Please design the deck between a robot's chassis and its upper frame. It carries electrical units and keeps wheel dirt off them. Make 200 a year; mass matters.

Datum: robot centre, x right, y rear. Its edge follows the body: sides x ±425, ends y ±630. Each end has a 309 mm flat, then arcs of R135/16°, R490/28° and R75/46°, joined by 3 mm straights.

- Frame feet above, chassis pads below: M10 bolts at (±352, ±424) and (±374, ±378), carrying 11 kN in all. Weldments vary by 2 mm. The frame's posts, 40 mm square, stand on the feet at (±403.5, ±430); the chassis below ends at x ±398.
- 8 mm dowels: (348, 394), (−348, −394), (348, −394).
- Wheels below: |x| 287 to 350, |y| to 100.
- Cables and cooling air rise between |x| 140.
- M5 screws: from above at (±244.5, ±250), (−112, 545), (−68, 545); from below, passing through, at (±110, ±615).
- Sounder, 54 mm mouth: (−125, −560), M4 at ±42 in x.
- Socket, 26 mm: (80, 500), M4 at ±58 in x.

The frame's weight passes through the plate from foot to pad, but the posts' middles stand 5.5 mm outside the chassis, so the plate is bent there as well as squeezed. If a post's whole share, 2.75 kN, stood on its outer face, 25.5 mm out, a 40 mm strip of the 10 mm plate alone would see 105 MPa; 5052-H32 yields at about 190. So stiffness and threads decide its thickness.

I choose 10 mm aluminium 5052-H32, laser cut, drilled, tapped and painted. It weighs about 21 kg; steel of the same thickness would weigh about 61. Ten millimetres also has room for an M5 thread two diameters deep, so the units need no nuts.

A window of 280 × 840 mm with 25 mm corners lets cables and air through. The plate stays closed over the wheels.

The bolt holes are 13.5 mm, to accept the weldments' errors. The dowels do the locating. Their slots are 15 × 8.4 mm and point at the centre, so three of them find the middle even when the weldments differ in length. The cover screws pass through 6.5 mm holes, which leave room to line up the skin.

The model, in CadQuery:

```python
"""Platform. It is closed over the wheels, so that they throw no dirt at the electrics."""

import math
import cadquery as cq

COVER_HOLE = 6.5  # for M5, with room to line the skin up on the welded frames
HALF_W = 425
HALF_L = 630  # the rear end is like the front
PLAN_ARCS = [(135, 16), (490, 28), (75, 46)]  # radius and angle of blend, facet and corner
PLAN_LAND = 3  # flat between two rolled arcs
PLATFORM_T = 10
ISOLATOR_X = -90
ISOLATOR_SCREWS = [(ISOLATOR_X + x, 545) for x in (-22, 22)]
FOOT_RIB_SCREWS = [(-110, -615), (110, -615)]
TUBE = 40
FOOT_BOLTS, FOOT_HOLE = [(352, 424), (374, 378)], 13.5
FOOT_DOWEL_AT = (348, 394)
FOOT_SLOT = (15, 8.4)
FOOT_DOWELS = [(sx * FOOT_DOWEL_AT[0], sy * FOOT_DOWEL_AT[1]) for sx, sy in ((1, 1), (-1, -1), (1, -1))]
AIR_WINDOW = (280, 840)
TIE_X = 180
PANEL_T = 2
PANEL_FOOT = 85
PANEL_X = TIE_X + TUBE / 2 + PANEL_T  # the face that carries the units
DUCT_SCREW_YS = (-250, 250)
SPEAKER_AT, SPEAKER_SCREW_X = (-125, -560), 42
CHARGE_AT = (80, 500)
CHARGE_SOCKET = 26
CHARGE_SCREW_X = 58
SPEAKER_SCREWS, CHARGE_SCREWS = ([(x + dx, y), (x - dx, y)] for (x, y), dx in ((SPEAKER_AT, SPEAKER_SCREW_X), (CHARGE_AT, CHARGE_SCREW_X)))
SIDES = (1, -1)  # right, left


def sin(degrees):
    return math.sin(math.radians(degrees))


def cos(degrees):
    return math.cos(math.radians(degrees))


def plan_arcs():
    """The arcs of the front of the body in plan, from one side round to the other: a flat, then blend, facet and corner each way."""
    heading, point, steps = 0, cq.Vector(0, 0), []
    for k, (radius, angle) in enumerate(PLAN_ARCS):
        land = point + cq.Vector(cos(heading), sin(heading)) * (PLAN_LAND if k else 0)
        centre = land + cq.Vector(-sin(heading), cos(heading)) * radius
        steps.append([centre + cq.Vector(sin(a), -cos(a)) * radius for a in (heading, heading + angle / 2, heading + angle)])
        heading, point = heading + angle, steps[-1][-1]
    right = [[(p.x + HALF_W - point.x, p.y - HALF_L) for p in arc] for arc in steps]
    return [[(-x, y) for x, y in arc[::-1]] for arc in right[::-1]] + right


front = cq.Workplane("XY").moveTo(-HALF_W, 0)
for start, middle, end in plan_arcs():
    front = front.lineTo(*start).threePointArc(middle, end)
front = front.lineTo(HALF_W, 0).close().extrude(PLATFORM_T)

air_window = cq.Workplane("XY").rect(*AIR_WINDOW).extrude(PLATFORM_T).edges("|Z").fillet(25)

part = (
    front.union(front.rotate((0, 0, 0), (0, 0, 1), 180))
    .cut(air_window)  # cable ways and air
    .faces(">Z")
    .workplane(origin=(0, 0, 0))
    .pushPoints([(sx * x, sy * y) for x, y in FOOT_BOLTS for sx in SIDES for sy in SIDES])
    .hole(FOOT_HOLE)
)
for x, y in FOOT_DOWELS:
    # It points at the middle of the robot.
    part = part.pushPoints([(x, y)]).slot2D(*FOOT_SLOT, math.degrees(math.atan2(y, x))).cutThruAll()

result = (
    part.pushPoints([(x, s * y) for x, y in FOOT_RIB_SCREWS for s in SIDES])
    .hole(COVER_HOLE)
    .pushPoints([SPEAKER_AT])
    .hole(56)
    .pushPoints([CHARGE_AT])
    .hole(CHARGE_SOCKET + 2)
    .pushPoints(SPEAKER_SCREWS + CHARGE_SCREWS)
    .hole(4)
    .pushPoints([(s * (PANEL_X + PANEL_FOOT / 2), y) for s in SIDES for y in DUCT_SCREW_YS] + ISOLATOR_SCREWS)
    .hole(5)
)
```
